Two line-sensor boards must be held out ahead of a small robot, just above the floor. Measure in mm from under the axle's middle; x runs along the axle, front is −y, and z = 0 is the lower deck's top face.

- The deck offers two M3 screws at (±10, −145) and ends at y = −150.
- Each board is 26 x 40 mm, centred on x = ±30, y = −185, with its upper face at z = 0. It has 3.2 mm holes 10 mm either side of its centre.
- Connectors rise 14.5 mm from each board: within ±12 mm of its centre line from y = −180 to −166, and within ±6.4 mm on to y = −181.7. Further forward nothing is wider than ±3.5 mm. Bus plugs go in from above; a modular jack takes its plug from the rear, through an opening that starts 2.5 mm above the board.
- A knock presses down with 22 N at (±30, −200.8), on one board at a time.
- Indoor use, children's hands.
- 1,000 pieces a year.

The boards' tops are level with the deck's top, so a flat plate lying on the deck can hold them from above with no bend. What remains is to leave room for the connectors.

Each board gets a frame with a 26 mm wide window, which clears the connectors by 1 mm a side. Two ears reach in to the screws, with a 13 mm gap between them that is open to the front. Their round ends clear the nearest connector by 1.4 mm. The bar behind the window is 2 mm high, 0.5 mm below the jack's opening. A 28 mm stem runs back to the deck.

The frames' legs are narrow: 4 mm inside and 3.5 mm outside. The inner leg is nearer the stem and stiffer, so I let it take the whole knock: 22 N x 35.8 mm over 4 x 2²/6 mm³ is 295 MPa. S355 at 2 mm bears that; 1.5 mm would see about 525 MPa and stay bent.

It is laser cut, tumbled to round the edges and powder coated.

CAD program (build123d, mm):

```python
"""Sensor carrier."""

from build123d import *

CARRIER_SHEET = 2
GRID = 10
M3_HOLE = 3.4
SHOULDER = -140  # the carrier's rear edge
SENSOR_X = 30
SENSOR_Y = -185
CARRIER_W = 93
CARRIER_STEM_W = 28
CARRIER_BAR = (-159, -165)
CARRIER_GAP = 26  # between the two frames
CARRIER_WINDOW_W = 26
CARRIER_MOUTH_W = 13
CARRIER_EAR = 6.4
CARRIER_R = 1.5
CARRIER_SCREWS = [(s * GRID, SHOULDER - GRID / 2) for s in (-1, 1)]
SIDES = (-1, 1)

bar_rear, bar_front = CARRIER_BAR
front, ear_rear = SENSOR_Y - CARRIER_EAR / 2, SENSOR_Y + CARRIER_EAR / 2
with BuildPart() as carrier:
    with BuildSketch() as plate:
        with BuildLine():
            half = Polyline(
                (0, SHOULDER), (CARRIER_STEM_W / 2, SHOULDER), (CARRIER_STEM_W / 2, bar_rear), (CARRIER_W / 2, bar_rear), (CARRIER_W / 2, front),
                (SENSOR_X + CARRIER_MOUTH_W / 2, front), (SENSOR_X + CARRIER_MOUTH_W / 2, ear_rear), (SENSOR_X + CARRIER_WINDOW_W / 2, ear_rear),
                (SENSOR_X + CARRIER_WINDOW_W / 2, bar_front), (SENSOR_X - CARRIER_WINDOW_W / 2, bar_front), (SENSOR_X - CARRIER_WINDOW_W / 2, ear_rear),
                (SENSOR_X - CARRIER_MOUTH_W / 2, ear_rear), (SENSOR_X - CARRIER_MOUTH_W / 2, front), (GRID - CARRIER_EAR / 2, front),
                (GRID - CARRIER_EAR / 2, ear_rear), (CARRIER_GAP / 2, ear_rear), (CARRIER_GAP / 2, bar_front), (0, bar_front))
            mirror(half, Plane.YZ)
        make_face()
        ear_ends = [v for v in plate.vertices() if v.Y < ear_rear + 0.01 and min(abs(abs(v.X) - x) for x in (GRID - CARRIER_EAR / 2, SENSOR_X - CARRIER_MOUTH_W / 2, SENSOR_X + CARRIER_MOUTH_W / 2)) < 0.01]
        corners = [v for v in plate.vertices() if abs(v.X) > 0.01 and v not in ear_ends]
        fillet(ear_ends, CARRIER_EAR / 2 - 0.2)
        fillet([v for v in plate.vertices() if any(v.distance_to(c) < 0.01 for c in corners)], CARRIER_R)
        with Locations(*CARRIER_SCREWS, *[(k * GRID, CARRIER_SCREWS[0][1] - GRID) for k in (-1, 0, 1)]):
            Circle(M3_HOLE / 2, mode=Mode.SUBTRACT)
        with Locations(*[(s * x, SENSOR_Y) for s in SIDES for x in (GRID, SENSOR_X - GRID, SENSOR_X + GRID)]):
            Circle(M3_HOLE / 2, mode=Mode.SUBTRACT)
    extrude(amount=CARRIER_SHEET)

result = carrier.part
```
